The inner half of a walking toy's left leg is the half that does the work: it hangs on the hip and is swung by a crank. 100,000 a year.

Datum: the hip's axis; x from the toy's middle, y rearward, z up. The hip post tapers from 6.8 mm at x = 46 to 6.6 near its end at 55, where an 8 mm washer sits. A crank pin, 5.2 mm thick, circles with a 4 mm radius about a point 25 mm below; it runs from x = 45 to a washer at 51. The leg swings 9.2 degrees each way.

A fixed pillar, 10 mm thick, passes through the leg at (-12, -5) to carry a separate link. The link, 9.4 mm wide and centred at x = 56.5, shows under the knee. A 3 mm ankle pin lies 74 mm below the hip. The outer half meets this one at x = 57. With 67 N on the toes, the ankle passes on about 240 N. Greased bearings, indoor use.

The crank turns a full circle but the leg may only swing, so the pin runs in an upright slot. It is 5.35 mm wide and 14.15 high; the pin needs 8 + 5.2 = 13.2. A raised rim round it gives the pin 4.8 mm of bearing length up to its washer.

The hip's bore is 8.8 mm long and narrows outward as the post does, so the clearance stays near 0.23 mm along its whole length. The taper also frees the core pin.

The pillar moves 2 × 13 × sin 9.2° = 4.2 mm across the leg, so its window is 15.6 mm long for 14.2 needed, and 11.4 wide.

The piece is an ABS moulding, 1.6 mm thick and open at the seam, so bearings, three screw posts and the ankle's tube all pull one way. The screws' posts stand at thigh, knee and shank. A notch in the seam's edge clears the link by 0.4 mm.

The model, in FreeCAD:

```python
"""Leg inner left."""

import math
import FreeCAD as App
import Part
from FreeCAD import Vector

WALL = 1.6
DRAFT = 0.015  # mm a mm, on pads and side walls
PIN_DRAFT = 0.01  # on bosses and ribs and in wells
PILOT = 2
POST_D = 5.4
HIP_Z = 95
CRANK_DROP = 25  # from the hips down to the crankshaft
CRANK_THROW = 4
ANKLE_Z = 21
FOOT_X = 56.5
LINK_AT = (-12, -5)  # the level link's pins, from hip and ankle
CRANK_X = (33, 42, 45, 51)
CRANK_PIN = 5.2
HIP_POST = 6.8
HIP_POST_X = 55
LEG_X, LEG_SEAM = 46, 57
THIGH = [(-20.5, 12.5, 21), (28, 12.5, 22), (23, -32, 10), (-2, -48, 4), (-31, -35, 2)]
KNEE = [(-22, -17, 2), (-33, -32.5, 2), (-22, -57.5, 4), (-2, -59.5, 2), (8, -40, 3), (-2, -19, 3)]
SHANK = [(-6.5, -38, 2), (-6.5, -80.5, 6), (5, -80.5, 6), (9.5, -68, 3), (24, -63, 12), (24, -42, 11)]
HOCK_AT, HOCK_RING, HOCK_RING_X = (9.5, -52.5), (22.6, 19.2), 44.6
LEG_SCREWS = [(13, -12), (-20.6, -35.5), (0.8, -63)]
LINK_W = 9.4
LINK_HOLE = (15.6, 11.4)
LINK_NOTCH = (-17, -6.9, -63, -54)
ANKLE_PIN = 3

LEG_L = HIP_Z - ANKLE_Z


def inset(corners, by):
    """Corners (a, b, radius) with each edge moved inward."""
    points = [Vector(a, b, 0) for a, b, _ in corners]
    hand = math.copysign(1, sum(p.cross(q).z for p, q in zip(points, points[1:] + points[:1])))
    moved = []
    for k, corner in enumerate(corners):
        a = (points[k] - points[k - 1]).normalize()
        b = (points[(k + 1) % len(points)] - points[k]).normalize()
        turn = a.cross(b).z * hand
        spot = points[k] + (b - a) * (by / turn)
        radius = max(corner[2] - math.copysign(1, turn) * by, 0.2)
        moved.append((spot.x, spot.y, radius))
    return moved


def outline(corners, x, by=0):
    """A closed line through corners in y and z, each rounded by its radius."""
    corners = inset(corners, by)
    points, bends = [Vector(x, a, b) for a, b, _ in corners], []
    for k, spot in enumerate(points):
        a = (points[k - 1] - spot).normalize()
        b = (points[(k + 1) % len(points)] - spot).normalize()
        half, radius = a.getAngle(b) / 2, corners[k][2]
        reach = radius / math.tan(half)
        middle = (a + b).normalize() * (radius / math.sin(half) - radius)
        bends.append((spot + a * reach, spot + middle, spot + b * reach))
    edges = []
    for k, bend in enumerate(bends):
        edges.append(Part.Arc(*bend).toShape())
        edges.append(Part.LineSegment(bend[2], bends[(k + 1) % len(bends)][0]).toShape())
    return Part.Wire(edges)


def slab(corners, levels):
    """An outline lofted straight through levels (x, inset): drafted walls and bevels."""
    return Part.makeLoft([outline(corners, x, by) for x, by in levels], True, True)


def pad(corners, root, tip):
    """An outline drawn from its root to its tip, with draft."""
    return slab(corners, [(root, 0), (tip, abs(tip - root) * DRAFT)])


def box(a0, a1, b0, b1, radius=0):
    return [(a0, b0, radius), (a1, b0, radius), (a1, b1, radius), (a0, b1, radius)]


def about(at, long, wide, radius=0):
    return box(at[0] - long / 2, at[0] + long / 2, at[1] - wide / 2, at[1] + wide / 2, radius)


def rib(corners, tip, root):
    """An outline at its tip, which widens toward its root."""
    return slab(corners, [(tip, 0), (root, -abs(root - tip) * PIN_DRAFT)])


def turned(start, end, at=(0, 0)):
    """A round solid along x between two steps (x, diameter), at a place in y and z."""
    (x0, d0), (x1, d1) = start, end
    return Part.makeCone(d0 / 2, d1 / 2, abs(x1 - x0), Vector(x0, *at), Vector(math.copysign(1, x1 - x0), 0, 0))


def peg(d, tip, root, at=(0, 0), draft=PIN_DRAFT):
    """A boss or core pin, d across at its tip and wider toward its root."""
    return turned((tip, d), (root, d + 2 * draft * abs(root - tip)), at)


def pilot(mouth, end, at=(0, 0)):
    """The hole that a tapping screw cuts its thread in, narrowing with the core pin's draft."""
    return peg(PILOT + 0.1, mouth, end, at, -PIN_DRAFT)


def post(at, joint, root):
    """The post that a tapping screw bites in, cored down to the wall."""
    return peg(POST_D, joint, root, at).cut(pilot(joint, root, at))


def leg_body(by=0):
    levels = [(LEG_SEAM + by, by), (LEG_X + 1 + by / 2, by + 0.2), (LEG_X + by, by * 0.6 + 1.2)]
    thigh, knee, shank = [slab(corners, levels) for corners in (THIGH, KNEE, SHANK)]
    return thigh.fuse([knee, shank]).removeSplitter()


def link_notch():
    return pad(box(*LINK_NOTCH, 1), LEG_SEAM + 1, FOOT_X - (LINK_W / 2 + 0.4))


def ankle_tube(face):
    return peg(ANKLE_PIN + 3.4, LEG_SEAM, face, (0, -LEG_L))


def ankle_bore(face):
    bore, at = ANKLE_PIN + 0.15, (0, -LEG_L)
    mouth = turned((face, bore + 0.8), (face + 0.4, bore), at)
    return mouth.fuse(turned((face + 0.4, bore), (LEG_SEAM, bore + 0.2), at))


def leg_bearings():
    """The hip's bore and the crank's slot, which narrow as the post and the crank pin do."""
    wide = CRANK_PIN + 0.15
    return [peg(HIP_POST + 0.05, HIP_POST_X - 0.2, LEG_X - 1),
            rib(about((0, -CRANK_DROP), wide, wide + 2 * CRANK_THROW + 0.8, CRANK_PIN / 2), CRANK_X[3] - 0.2, LEG_X - 1)]


def make_leg_inner_left():
    floor = LEG_X + WALL / 2
    leg = leg_body()
    leg = leg.cut(leg_body(WALL)).cut(link_notch()).removeSplitter()
    leg = leg.fuse([peg(HIP_POST + 3.2, HIP_POST_X - 0.2, floor), ankle_tube(floor),
                    *(post(at, LEG_SEAM, floor) for at in LEG_SCREWS)]).removeSplitter()
    rim = rib(about((0, -CRANK_DROP), CRANK_PIN + 3.4, 2 * CRANK_THROW + CRANK_PIN + 4.2, 4.2), CRANK_X[3] - 0.2, floor)  # rim of the crank's slot
    leg = leg.fuse(rim).removeSplitter()
    leg = leg.fuse(turned((floor, HOCK_RING[0]), (HOCK_RING_X, HOCK_RING[0] - 0.4), HOCK_AT)).removeSplitter()
    leg = leg.cut(turned((LEG_X, HOCK_RING[1] - 0.4), (HOCK_RING_X, HOCK_RING[1]), HOCK_AT))
    window = rib(about((0, 0), *LINK_HOLE, LINK_HOLE[1] / 2 - 0.2), LEG_X, LEG_SEAM)
    window.rotate(Vector(0, 0, 0), Vector(1, 0, 0), 90 + math.degrees(math.atan2(*LINK_AT[::-1])))
    window.translate(Vector(0, *LINK_AT))
    for tool in [*leg_bearings(), ankle_bore(LEG_X), window]:  # the link's pillar swings in the window
        leg = leg.cut(tool)
    return leg.removeSplitter()


result = make_leg_inner_left()
Part.show(result)
```
